This plate hangs under the hub of a camera aircraft and holds the bearing housing and servo on which camera and legs turn. Datum: hub centre.
- Hung in six rubber grommets at 62 mm radius, at 0°, 60° to 300°: 13 mm across, necks 9 mm in diameter and 3 mm long.
- Housing: 36 mm spigot through the plate at (4, 0), six M2.5 screws on a 42 mm circle about it, at 30°, 90° to 330°.
- Servo: body 40 x 20 mm centred on (−29, −14), long side at 120° to x, M3 screws on 48 x 10 mm. It must slide 0.5 mm either way, square to its long side, to set its gear.
- Worst landing: 165 N upward together with 38 N m of tilt, from any side.
- 30 a year.

The tilt of 38 N m loads the worst grommet with 38 / (3 x 0.062) = 204 N, and its share of the upward push brings that to about 232 N. Each grommet therefore sits in an arm 18 mm wide. At the arm's root, 11 mm in from the grommet, a 3 mm plate sees 232 x 11 / 27 = 95 MPa. That is too near the limit of phenolic sheet, so the deck is routed from G10.

The servo window is 41.5 x 21 mm, which leaves the body room to slide. It keeps 7 mm of plate toward the spigot's hole and 6 mm toward the outer edge. One of its corners reaches the root of the arm at 180°. That is the weakest place, and it needs a drop test.

The spigot's hole is 36.1 mm, so the housing centres in it while its screws have play.

The part in CadQuery (millimetres):

```python
"""Pan deck."""

import math
import cadquery as cq

M3_CLEAR = 3.2
M25_CLEAR = 2.7
SLOT_PLAY = 0.1  # the spigot in its hole
BOOM_ANGLES = [30 + 60 * k for k in range(6)]
GAP_ANGLES = [60 * k for k in range(6)]  # the arms, each with its grommet
SERVO_OFFSET = 10
SERVO_HOLES = (48, 10)
SERVO_WINDOW = (41.5, 21)  # the servo slides 0.5 each way on its screws, square to its long side, to set its mesh
PAN_X = 4
MOUNT_R = 62
MOUNT_NECK = 9
DECK_T, DECK_ARM_W, DECK_ROOT_R = 3, 18, 51
HOUSING_PCD = 42
SPIGOT_D = 36
MODULE = 0.8
GEAR_TEETH = 72
PAN_PINION_TEETH = 24
PAN_CENTRES = MODULE * (GEAR_TEETH + PAN_PINION_TEETH) / 2
PAN_SERVO_FACE, PAN_SERVO_ANGLE = 210, 188  # the way its side faces, and where its output lies from the pan axis


def polar(r, angle, across=0):
    c, s = math.cos(math.radians(angle)), math.sin(math.radians(angle))
    return (r * c - across * s, r * s + across * c)


def from_centre(edge):
    return math.hypot(edge.Center().x, edge.Center().y)


PAN_OUTPUT = polar(PAN_CENTRES, PAN_SERVO_ANGLE)
PAN_SERVO_FLAT = cq.Plane(
    origin=(PAN_X + PAN_OUTPUT[0], PAN_OUTPUT[1], 0),
    xDir=(*polar(1, PAN_SERVO_FACE + 90), 0),
    normal=(0, 0, 1),
)
HOUSING_HOLES = [polar(HOUSING_PCD / 2, a) for a in BOOM_ANGLES]

half = DECK_ARM_W / 2
arm = ((DECK_ROOT_R, -half), (MOUNT_R + half, -half), (MOUNT_R + half, half), (DECK_ROOT_R, half))
deck = (
    cq.Workplane("XY")
    .polyline([polar(r, a, y) for a in GAP_ANGLES for r, y in arm])
    .close()
    .extrude(DECK_T)
)
deck = deck.edges("|Z").filter(lambda e: from_centre(e) < MOUNT_R).fillet(3)
deck = deck.edges("|Z").filter(lambda e: from_centre(e) > MOUNT_R + half).fillet(8)

mounts = cq.Workplane("XY").polarArray(MOUNT_R, 0, 360, 6).circle(MOUNT_NECK / 2).extrude(DECK_T)
spigot = cq.Workplane("XY").center(PAN_X, 0).circle((SPIGOT_D + SLOT_PLAY) / 2).extrude(DECK_T)
housing_screws = (
    cq.Workplane("XY").center(PAN_X, 0).pushPoints(HOUSING_HOLES).circle(M25_CLEAR / 2).extrude(DECK_T)
)
servo_window = (
    cq.Workplane(PAN_SERVO_FLAT)
    .center(SERVO_OFFSET, 0)
    .rect(*SERVO_WINDOW)
    .extrude(DECK_T)
    .edges("|Z")
    .fillet(1.5)
)
servo_screws = (
    cq.Workplane(PAN_SERVO_FLAT)
    .center(SERVO_OFFSET, 0)
    .rarray(*SERVO_HOLES, 2, 2)
    .circle(M3_CLEAR / 2)
    .extrude(DECK_T)
)

result = deck.cut(mounts).cut(spigot).cut(housing_screws).cut(servo_window).cut(servo_screws)
```
